This link joins a robot's hip roll drive to its hip yaw drive. Datum is where the two axes cross: roll along x (backward), yaw along z (up).

- Rear: roll flange at x = 67, with a 26 mm pilot, eight M6 on 46 mm and two 5 mm dowels on 50 mm. Its bearing is at x = 87.
- Front: a 25 × 47 × 12 ball bearing from x = -69 to -81.
- Yaw drive: mounting face at z = -60, output down, 78 mm pilot, eight M4 on 90 mm. Above the face it is 110 mm across and 77 mm high.
- Pelvis plates at x = -69 and 68.
- Roll must stop at 30° either way on two fixed 8 mm pins, 53 mm from the axis, 45° either side of upright, reaching forward to x = 59.
- Two 8 mm stop pins must hang 10 mm below it at x = ±59.

Loads: 1.5 kN up the yaw axis, 180 N m roll, 95 N m yaw. Sixty a year, used outdoors.

A drive 110 mm across has to stand between two bearings, so the part is a U: an 8 mm floor and two ears, with 112 mm between them. That leaves 1 mm beside the drive. It is milled from 7075-T6, tumbled and anodised, with 6.5 mm radii where ears meet floor.

The front ear carries a 25 mm trunnion in one piece with it. With bearings at x = -75 and 87, the trunnion takes 1,500 × 87 / 162 = 806 N.

The rear ear is 11 mm thick and bolts to the roll flange. The screw heads face into the U, so eight 12 mm holes in the front ear let screws and key through.

A lug on the rear ear, 20 mm wide and reaching 56 mm above the roll axis, meets the fixed pins: 45° - asin(14/53) = 30°. The lower stop pins are pressed 8 mm into the underside, below the ears, where there is most metal.

The model, in CadQuery:

```python
"""Hip cradle. A U between the roll flange and a trunnion for the front bearing, with the yaw drive standing on its floor."""

import math
import cadquery as cq

CLEARANCE = {4: 4.5, 6: 6.6}
COUNTERBORE = {4: 8}
BEARINGS = {"6005": (25, 47, 12)}
SLIP = 0.04
DOWEL_PLAY = 0.05
PRESS = 0.02
LEAD_IN = 0.4
DOWN = (0, 0, -1)
UP = (0, 0, 1)
FRONT = (-1, 0, 0)

# yaw drive, screwed to the floor
YAW_PILOT = 78
YAW_MOUNT = (8, 90, 4, 3.8)  # screws: count, circle, thread, grip

# output flange of the roll drive
ROLL_NUB = 26  # the flange's pilot
ROLL_SCREWS = (8, 46, 6, 5.5)  # count, circle, thread, grip
ROLL_DOWEL = (5, 5, 50)  # two pins key the link to the carrier: across, length in the link, circle

STOP_PIN = (8, 18)
PELVIS_FRONT = (-78, -69)
CRADLE_FRONT, CRADLE_REAR, CRADLE_FLOOR, CRADLE_HALF = (-68, -56), (56, 67), (-68, -60), 52
CRADLE_WAY = 12  # the screws, their key and the counterbore go in through the front ear
ROLL_LUG, YAW_STOP_X, YAW_STOP_DEEP = (10, 56), 59, 8  # half width and height of the cradle's lug between the roll stops; the yaw stops stand under its ears


def belt(sketch, circles):
    """The outline of a belt laid anticlockwise round circles (u, v, radius); a negative radius is hollow."""
    leaves = [
        math.atan2(b[1] - a[1], b[0] - a[0]) - math.acos((a[2] - b[2]) / math.dist(a[:2], b[:2]))
        for a, b in zip(circles, circles[1:] + circles[:1])
    ]
    for i, ((u, v, r), start, end) in enumerate(zip(circles, leaves[-1:] + leaves[:-1], leaves)):
        sweep = (end - start) % math.tau if r > 0 else -((start - end) % math.tau)
        a, m, b = [
            (u + r * math.cos(start + sweep * k), v + r * math.sin(start + sweep * k))
            for k in (0, 0.5, 1)
        ]
        sketch = sketch.lineTo(*a) if i else sketch.moveTo(*a)
        sketch = sketch.threePointArc(m, b)
    return sketch.close()


def both(half):
    """Points of one half, and their mirror images about u = 0."""
    return half + [(-u, v, r) for u, v, r in half[::-1] if u]


def lead_in(at, way, across):
    """Chamfers the mouth of a bore that runs from the place along the given way."""
    return cq.Solid.makeCone(across / 2 + LEAD_IN, across / 2, LEAD_IN, cq.Vector(*at), cq.Vector(*way))


(x0, x1), (x2, x3), (z0, z1), crown = CRADLE_FRONT, CRADLE_REAR, CRADLE_FLOOR, 33
(journal, _, wide), shoulder, (lug, tip) = BEARINGS["6005"], PELVIS_FRONT[1], ROLL_LUG

# the U
inside = (
    cq.Workplane("XY", origin=(x1, 0, z1))
    .box(x2 - x1, 2 * CRADLE_HALF, crown - z1, centered=(False, True, False))
    .edges("|Y and <Z")
    .fillet(6.5)
)
part = (
    cq.Workplane("XY", origin=(x0, 0, z0))
    .box(x3 - x0, 2 * CRADLE_HALF, crown - z0, centered=(False, True, False))
    .edges("|Y and <Z")
    .fillet(4)
    .cut(inside)
)

# round ears on a wide floor
ears = (
    cq.Workplane("YZ")
    .moveTo(-60, z0)
    .lineTo(60, z0)
    .lineTo(60, z1 + 6.5)
    .lineTo(crown, z1 + 6.5)
    .lineTo(crown, 0)
    .threePointArc((0, crown), (-crown, 0))
    .lineTo(-crown, z1 + 6.5)
    .lineTo(-60, z1 + 6.5)
    .close()
    .extrude(100, both=True)
)
plan = belt(
    cq.Workplane("XY"),
    [
        (x0 - 40, 0, crown),
        (-50, -crown - 14, -14),
        (0, 0, CRADLE_HALF),
        (50, -crown - 14, -14),
        (x3 + 40, 0, crown),
        (50, crown + 14, -14),
        (0, 0, CRADLE_HALF),
        (-50, crown + 14, -14),
    ],
).extrude(100, both=True)
part = part.intersect(ears).intersect(plan)

# lug between the roll stops
part = part.union(
    belt(
        cq.Workplane("YZ", origin=(x2, 0, 0)),
        both([(0, 0, crown), (lug + 6.5, crown + 4, -6.5), (lug - 2, tip - 2, 2)]),
    ).extrude(x3 - x2)
)

# seats of the yaw stops, reamed for a press fit; a hole ends 0.5 past its pin
stop = STOP_PIN[0] - PRESS
part = part.cut(
    cq.Workplane("XY", origin=(0, 0, z0))
    .pushPoints([(-YAW_STOP_X, 0), (YAW_STOP_X, 0)])
    .circle(stop / 2)
    .extrude(YAW_STOP_DEEP + 0.5)
)
for x in (-YAW_STOP_X, YAW_STOP_X):
    part = part.cut(lead_in((x, 0, z0), UP, stop))

# pilot bore and bolt circle for the yaw drive's housing
count, across, d, grip = YAW_MOUNT
part = (
    part.cut(cq.Workplane("XY", origin=(0, 0, z0)).circle(YAW_PILOT / 2).extrude(z1 - z0))
    .cut(lead_in((0, 0, z1), DOWN, YAW_PILOT))
    .copyWorkplane(cq.Workplane(cq.Plane((0, 0, z0), (1, 0, 0), DOWN)))
    .polarArray(across / 2, 180 / count, 360, count)
    .cboreHole(CLEARANCE[d], COUNTERBORE[d], z1 - z0 - grip, z1 - z0)
)

# pilot bore and dowel holes for the roll drive's output flange
across, long, circle = ROLL_DOWEL
flange = cq.Workplane("YZ", origin=(x3, 0, 0))
part = (
    part.cut(flange.circle(ROLL_NUB / 2).extrude(x2 - x3))
    .cut(lead_in((x3, 0, 0), FRONT, ROLL_NUB))
    .cut(
        flange.pushPoints([(-circle / 2, 0), (circle / 2, 0)])
        .circle((across + DOWEL_PLAY) / 2)
        .extrude(-(long + 0.5))
    )
)

# its screws, with their way in through the front ear
count, across, d, grip = ROLL_SCREWS
part = (
    part.copyWorkplane(cq.Workplane(cq.Plane((x0, 0, 0), (0, 1, 0), FRONT)))
    .polarArray(across / 2, 180 / count, 360, count)
    .cboreHole(CLEARANCE[d], CRADLE_WAY, x3 - x0 - grip, x3 - x0)
)

# trunnion for the front bearing
trunnion = cq.Workplane("YZ", origin=(x0, 0, 0))
part = (
    part.union(trunnion.circle((journal + 5) / 2).extrude(shoulder - x0))
    .union(trunnion.circle((journal - SLIP / 2) / 2).extrude(shoulder - wide + 0.5 - x0))
    .faces("<X")
    .edges()
    .chamfer(1)
)

result = part
```
